One small gearmotor closes the whole hand, and this part turns its rotation into pull. We need 400 a year, two per robot.

The shaft is 6 mm with two flats, 5 mm apart. A 4 mm headed pin, 11 mm from the shaft's axis, carries the two links to fingers and thumb; the pin has to be fixed in your part. Along the shaft, count from the palm's wall: the heads of the motor's screws take the first 2.5 mm, and your part swings over them. The flats run from a shoulder at 2.7 mm to 7.7 mm. You have from that shoulder to 8 mm, where the first link runs. Around the shaft, 14 mm is free, and more on the pin's side. The part must be secured along the shaft, and a driver can reach it from the side, square to the flats.

The motor gives 4 Nm, 5 Nm at peak, and swings 62° back and forth. The finger link pulls with up to 620 N.

What settles the material is the grip on the shaft. The flats are only 3.3 mm wide, so 5 Nm acts there on a lever of about 2.2 mm. That is 2.3 kN on some 8 mm² of each pressed half: about 270 MPa on average, nearly 390 where the set screw's hole takes some of the flat, and far more at the edges. Aluminium would give way and the hand would get slack, so it is 42CrMo4, quenched and tempered: soft-annealed, it yields at some 400 MPa.

The outline is flat, so I laser-cut it from 5 mm plate. The shaft's hole is drilled and broached to the flats with 0.02 mm of play. An M2.5 set screw through the 6.5 mm radius hub bears on one flat and stops it from sliding.

The pin is bonded into a reamed 4.03 mm eye with 2.2 mm of steel round it: 620 / (2 × 2.2 × 5) = 28 MPa.

CAD program (FreeCAD, mm):

```python
"""Crank. Steel; its broached hole slides onto the gearmotor's shaft, and a set screw keeps it there.

The shaft's axis is z. The faces z = 0 and z = 5 lie 2.7 and 7.7 from the palm's wall; in the right hand the crank is turned over.
"""

import math
import FreeCAD as App
import Part
from FreeCAD import Vector

CRANK_R = 11
GRIP_SHAFT = 6
GRIP_FLAT = 2.5
CRANK_T, CRANK_HUB, CRANK_EYE = 5, 6.5, 4.03  # a headed 4 mm pin is bonded into the eye
SLIP = 0.04


def polar(r, angle, centre=(0, 0)):
    return Vector(centre[0] + r * math.cos(math.radians(angle)), centre[1] + r * math.sin(math.radians(angle)), 0)


def hull(circles):
    """The outline of a band round circles (u, v, radius), listed anticlockwise."""
    touch = []
    for (u0, v0, r0), (u1, v1, r1) in zip(circles, circles[1:] + circles[:1]):
        touch.append(math.degrees(math.atan2(v1 - v0, u1 - u0) - math.acos((r0 - r1) / math.hypot(u1 - u0, v1 - v0))))
    edges = []
    for k, (u, v, r) in enumerate(circles):
        start, sweep = touch[k - 1], (touch[k] - touch[k - 1]) % 360
        u1, v1, r1 = circles[(k + 1) % len(circles)]
        edges.append(Part.Arc(*(polar(r, start + sweep * f, (u, v)) for f in (0, 0.5, 1))).toShape())
        edges.append(Part.LineSegment(polar(r, touch[k], (u, v)), polar(r1, touch[k], (u1, v1))).toShape())
    return Part.Face(Part.Wire(edges))


def shaft_profile(play=0):
    """The gearmotor's shaft, with its two flats."""
    disc = Part.Face(Part.Wire(Part.makeCircle((GRIP_SHAFT + play) / 2)))
    flats = Part.makePlane(2 * GRIP_SHAFT, 2 * GRIP_FLAT + play, Vector(-GRIP_SHAFT, -GRIP_FLAT - play / 2, 0))
    return disc.common(flats).Faces[0]


crank = hull([(0, 0, CRANK_HUB), (CRANK_R, 0, 4.2)]).extrude(Vector(0, 0, CRANK_T))
bore = shaft_profile(SLIP / 2).extrude(Vector(0, 0, CRANK_T))
eye = Part.makeCylinder(CRANK_EYE / 2, CRANK_T + 2, Vector(CRANK_R, 0, -1))
screw = Part.makeCylinder(2.5 / 2, CRANK_HUB, Vector(0, CRANK_HUB + 1, CRANK_T / 2), Vector(0, -1, 0))
crank = crank.cut(bore).cut(eye).cut(screw)

result = crank
Part.show(result)
```
